A 90 g toy biped must not topple while it stands on its left foot, and this piece, with a heel piece behind it, has to carry the weight from the foot to beyond the robot's middle. From the middle of the sole (millimetres, x outward, y forward, z up from the floor), the middle lies at x -40.5; the foot's front wall is at y 21, and from its lug at z 7 a post hangs down to z 2.8, spanning x -2.6 to 1.2 and y 22.4 to 25.6, with 0.015 more in each width for the press fit, and joined to the wall above z 4.8. The inner end bears 0.3 N, the right foot's toe rises across its rear edge at each step, and a child presses the piece on with up to 50 N; 100,000 a year.

To stand safely on one foot the support must pass the middle, so a flat prong runs 59.5 mm inward, 19 mm beyond it. It is 7 mm wide and 2.7 mm thick: 0.3 N at 55 mm gives 16.5 N mm, or under 3 MPa at the root.

Because the other toe rises across its rear, the prong's top slopes down backward at 18 degrees, most at the tip, where about 1 mm remains. Bevelled edges and a tapered end also help the two to pass.

The toe proper is 5 mm wide and 7 mm high and slopes down to its tip at y 41.5. A 2 mm gusset ties it to the prong. The post's socket is notched toward the foot for the neck, and its mouth is chamfered.

I mould it in ABS, parted at the sole, with a pocket underneath to core the thick wedge. Two edge notches, a stud and a dimple are also formed.

The model, in FreeCAD:

```python
"""Left toe. The origin is the middle of the sole, on the floor; x runs outward and z up, but y runs to the rear, so the toe lies at -y."""

import math
import FreeCAD as App
import Part
from FreeCAD import Vector

DRAFT = 0.6
END_PLAY = 0.1
LEAD = 0.3  # lead-in chamfer
FOOT_HALF = 21
TOE_W, TOE_H, TOE_TIP, TOE_CREST, TOE_STEP = 5, 7, 41.5, 28, 27
ROOT_X = -4.2
POST_X, POST_Y, POST_NECK = (-2.6, 1.2), (22.4, 25.6), 4.8  # the foot's post, which is joined to the foot's front wall above this height
PRONG_T, PRONG_W, PRONG_L, PRONG_BEVEL = 2.7, 7, 59.5, (1.5, 0.9)
TOE_PRONG, HEEL_PRONG = 21.3, 16  # edge nearest the middle of the foot
RAMP_SLOPE, RAMP_SKEW = 18, 7  # the back of the toe's prong falls away, most at its tip, where the other toe rises over it


def polar(length, angle):
    a = math.radians(angle)
    return Vector(length * math.cos(a), length * math.sin(a), 0)


def both_ways(half):
    """The closed outline of a half that is mirrored across the sketch's v axis."""
    return [*half, *((-u, v) for u, v in reversed(half))]


def prism(points, direction):
    """Extrudes the closed outline through the points."""
    return Part.Face(Part.makePolygon([*points, points[0]])).extrude(direction)


def block(us, vs, z, height):
    """A box between two x, two y, and z and z + height."""
    (u0, u1), (v0, v1) = sorted(us), sorted(vs)
    return Part.makeBox(u1 - u0, v1 - v0, abs(height), Vector(u0, v0, min(z, z + height)))


def drafted_block(us, vs, z, height, draft):
    """A block whose sides lean inward from z on."""
    (u0, u1), (v0, v1) = sorted(us), sorted(vs)
    inset = abs(height) * math.tan(math.radians(draft))
    low, high = (0, inset) if height > 0 else (inset, 0)
    z0, z1 = sorted((z, z + height))
    # makeWedge narrows along y, so it is drawn lying down and then stood up
    wedge = Part.makeWedge(u0 + low, z0, low - v1, high - v1, u0 + high,
                           u1 - low, z1, -v0 - low, -v0 - high, u1 - high)
    return wedge.rotated(Vector(0, 0, 0), Vector(1, 0, 0), 90)


def upright_edges(shape, x):
    return [e for e in shape.Edges if e.BoundBox.ZLength > 1 and abs(e.CenterOfMass.x - x) < 0.01]


def post(at, d, height, lead):
    """A round boss; lead chamfers its free end."""
    shank = Part.makeCylinder(d / 2, height - lead, at)
    end = Part.makeCone(d / 2, d / 2 - lead, lead, at + Vector(0, 0, height - lead))
    return shank.fuse(end)


def mouth(us, vs, z):
    """The lead-in of a square socket that opens upward at z."""
    (u0, u1), (v0, v1) = sorted(us), sorted(vs)
    return drafted_block((u0 - LEAD, u1 + LEAD), (v0 - LEAD, v1 + LEAD), z, -(LEAD + 0.1), 45)


def claw_hollows(way):
    """The step under the root, and the pocket that cores the wedge."""
    return [block((way * POST_X[1], TOE_W), (way * (HEEL_PRONG - 1), way * (TOE_STEP - 0.4)), 0, PRONG_T),
            block((-1.1, 1.1), (way * (TOE_STEP + 1.2), way * (TOE_STEP + 7)), 0, 3)]


way = -1
prong = TOE_PRONG
gusset = TOE_TIP - 0.6

half, root, tip = TOE_W / 2, way * (FOOT_HALF + 0.1), way * TOE_TIP
y0, y1 = sorted((way * prong, way * (prong + PRONG_W)))
mid, edge, (bevel_w, bevel_h) = (y0 + y1) / 2, way * (prong + PRONG_W), PRONG_BEVEL

piece = drafted_block((-half, half), (root, tip), 0, TOE_H, DRAFT)
piece = piece.fuse(drafted_block((ROOT_X, 0), (root, way * TOE_STEP), 0, TOE_H, DRAFT)).removeSplitter()
slope = [(way * TOE_CREST, TOE_H), (tip, PRONG_T), (tip + way, PRONG_T), (tip + way, TOE_H + 1), (way * TOE_CREST, TOE_H + 1)]
piece = piece.cut(prism([Vector(-TOE_W, y, z) for y, z in slope], Vector(2 * TOE_W, 0, 0)))

blade = [(-2, y0), (-2, y1), (12 - PRONG_L, y1), (-PRONG_L, mid + 1.6), (-PRONG_L, mid - 1.6), (12 - PRONG_L, y0)]
bar = prism([Vector(x, y, 0) for x, y in blade], Vector(0, 0, PRONG_T))
bar = bar.makeFillet(20, upright_edges(bar, 12 - PRONG_L))
bar = bar.makeFillet(1, upright_edges(bar, -PRONG_L))
top = [e for e in bar.Edges if e.BoundBox.ZMin > PRONG_T - 0.01 and e.CenterOfMass.x < -3]
bar = bar.makeChamfer(0.5, top)
crown = both_ways([(PRONG_W / 2 - bevel_w, PRONG_T), (PRONG_W / 2 + bevel_w, PRONG_T - 2 * bevel_h), (PRONG_W / 2 + bevel_w, -1)])
bar = bar.common(prism([Vector(0, mid + u, v) for u, v in crown], Vector(-PRONG_L - 1, 0, 0)))
along, across = polar(1, RAMP_SKEW), polar(1, RAMP_SKEW + 90)
crest = Vector(-PRONG_L, y0, PRONG_T) - along
ramp = [crest + across * p.x + Vector(0, 0, p.y)
        for p in (Vector(0, 0, 0), polar(PRONG_W, -RAMP_SLOPE), polar(PRONG_W, RAMP_SLOPE))]
bar = bar.cut(prism(ramp, along * PRONG_L))
piece = piece.fuse(bar).removeSplitter()

web = [(0.5 - half, way * gusset), (0.5 - half, edge - way), (-half - 11, edge - way), (-half - 10, edge)]
piece = piece.fuse(prism([Vector(x, y, 0) for x, y in web], Vector(0, 0, PRONG_T - bevel_h + 0.2))).removeSplitter()
for hollow in claw_hollows(way):
    piece = piece.cut(hollow)

# Socket for the foot's post, and the notch for its neck
ys = [way * y for y in POST_Y]
piece = piece.cut(block(POST_X, ys, TOE_H, PRONG_T - TOE_H))
piece = piece.cut(block(POST_X, (way * FOOT_HALF, ys[0]), TOE_H, POST_NECK - END_PLAY - TOE_H))
piece = piece.cut(mouth(POST_X, (way * (FOOT_HALF - 1), ys[1]), TOE_H))
for x in (18.5, 28):
    piece = piece.cut(block((x - PRONG_L - 0.6, x - PRONG_L + 0.6), (edge - 2, edge + 2), 0, PRONG_T))
piece = piece.fuse(post(Vector(-13.5, mid + 0.8, PRONG_T - bevel_h), 2.8, 2.8 + bevel_h, 0.2))
piece = piece.cut(Part.makeCylinder(3.4 / 2, 1.2, Vector(-18, mid - 0.2, PRONG_T - 1.2)))

result = piece.removeSplitter()
Part.show(result)
```
